The outer ring of a crossed roller bearing, 120 mm across and open inside 99.5 mm, lies in a gear case and has to be held down by this part against 60 N m of tilting moment and 0.5 kN of thrust. With 0 on the ring's nominal front face and outward positive, the case ends at +3 and is ground so that the loose ring stands 0.06 mm past 0, case and part sit in a housing bore of 144 mm, a 90 × 110 × 8 shaft seal has to be carried round the hub, and another part turns at +12; four M5 threads in the case and eight M5 in the housing behind it share a 130 mm circle, 30 degrees apart. Grease must stay in and flood coolant out, past the screws as well, and 600 are needed a year.

Steel is right here, since the part clamps a steel bearing and has little thickness to do it with. I turn it from C45 bar.

A spigot of 120 mm, 3 mm long, reaches through the case's front onto the outer ring. Its bore is 106 mm, so it touches only that ring. As the loose ring stands 0.06 mm proud, the spigot presses on it before the flange meets the case. The flange outside it is 8 mm thick and ends at +11, 1 mm short of the turning part. The seal's seat is 110 mm wide and 8.5 mm deep and is open to the front, so a worn seal can be changed from there.

All twelve holes are alike: 5.5 mm, counterbored 5 mm deep, so the heads lie flush under the turning part.

Two grooves take 1.5 mm O-rings. The one on the spigot keeps grease from the screw holes; the one on the rim keeps coolant from running down the housing bore. Neither seals the screw heads: coolant that creeps under dry heads comes out in the bore behind the rim's ring, though the spigot's ring still keeps it from the bearing. So I have all twelve screws put in with flange sealant under their heads, on degreased seats. A screw that is taken out is cleaned and gets fresh sealant.

The part in FreeCAD (millimetres):

```python
"""Bearing retainer."""

import FreeCAD as App
import Part
from FreeCAD import Vector
from math import cos, radians, sin

FIT = 0.02
CLEAR = {3: 3.4, 4: 4.5, 5: 5.5, 6: 6.6, 25: 25.5}
HEAD = {3: 6.8, 5: 10, 6: 11}  # countersink for M3, counterbores for M5 and M6
THIN_CORD = 1.5
CORD = 2
THICK_CORD = 3
GROOVE = {THIN_CORD: (2, 1.2), CORD: (2.7, 1.5), THICK_CORD: (4, 2.55)}  # width and depth, for 15 to 25 % of squeeze
XR_OD = 120
SEAL_OD = 110
SEAL_W = 8
SHOULDER_D = 106
CASE_D = 144
CASE_FRONT = 3
CASE_PCD = 130
RETAINER_T = 11
RETAINER_SINK = 5
RETAINER_GROOVE, RIM_GROOVE = 2, 5  # one O-ring keeps the grease from the screws, the other the coolant from the case's seat
RETAINER_HOLES = 12  # their screws go in with flange sealant under the heads, against coolant


def section(corners):
    """The half section of a turned piece, from corners (diameter, z) or (diameter, z, chamfer)."""
    plain, points = [Vector(c[0] / 2, 0, c[1]) for c in corners], []
    for k, (corner, p) in enumerate(zip(corners, plain)):
        if len(corner) == 2:
            points.append(p)
        else:
            for q in plain[k - 1], plain[(k + 1) % len(plain)]:
                points.append(p + (q - p) * (corner[2] / p.distanceToPoint(q)))
    return points


def turned(corners):
    points = section(corners)
    profile = Part.Face(Part.makePolygon(points + points[:1]))
    return profile.revolve(Vector(0, 0, 0), Vector(0, 0, 1), 360)


def tube(inner, outer, z0, z1):
    return turned([(inner, z1), (outer, z1), (outer, z0), (inner, z0)])


def circle(pcd, angles, z=0, start=0):
    """Places on a bolt circle: at the given angles, or so many evenly spaced."""
    if isinstance(angles, int):
        angles = [360 * k / angles for k in range(angles)]
    return [Vector(pcd / 2 * cos(radians(start + a)), pcd / 2 * sin(radians(start + a)), z) for a in angles]


def ring_groove(bore, z, cord=CORD):
    width, depth = GROOVE[cord]
    return tube(bore - 2 * depth, bore + 1, z - width / 2, z + width / 2)


RETAINER = [(SEAL_OD, RETAINER_T, 0.5), (CASE_D - 0.2, RETAINER_T, 0.5), (CASE_D - 0.2, CASE_FRONT, 0.3), (XR_OD - FIT, CASE_FRONT),
            (XR_OD - FIT, 0, 0.3), (SHOULDER_D, 0), (SHOULDER_D, RETAINER_T - SEAL_W - 0.5), (SEAL_OD, RETAINER_T - SEAL_W - 0.5)]

retainer = turned(RETAINER)
retainer = retainer.cut(ring_groove(XR_OD, RETAINER_GROOVE, THIN_CORD))
retainer = retainer.cut(ring_groove(CASE_D, RIM_GROOVE, THIN_CORD))
down = Vector(0, 0, -1)
for place in circle(CASE_PCD, RETAINER_HOLES, RETAINER_T):
    retainer = retainer.cut(Part.makeCylinder(HEAD[5] / 2, RETAINER_SINK, place, down))
    retainer = retainer.cut(Part.makeCylinder(CLEAR[5] / 2, RETAINER_T, place, down))

result = retainer.removeSplitter()
Part.show(result)
```
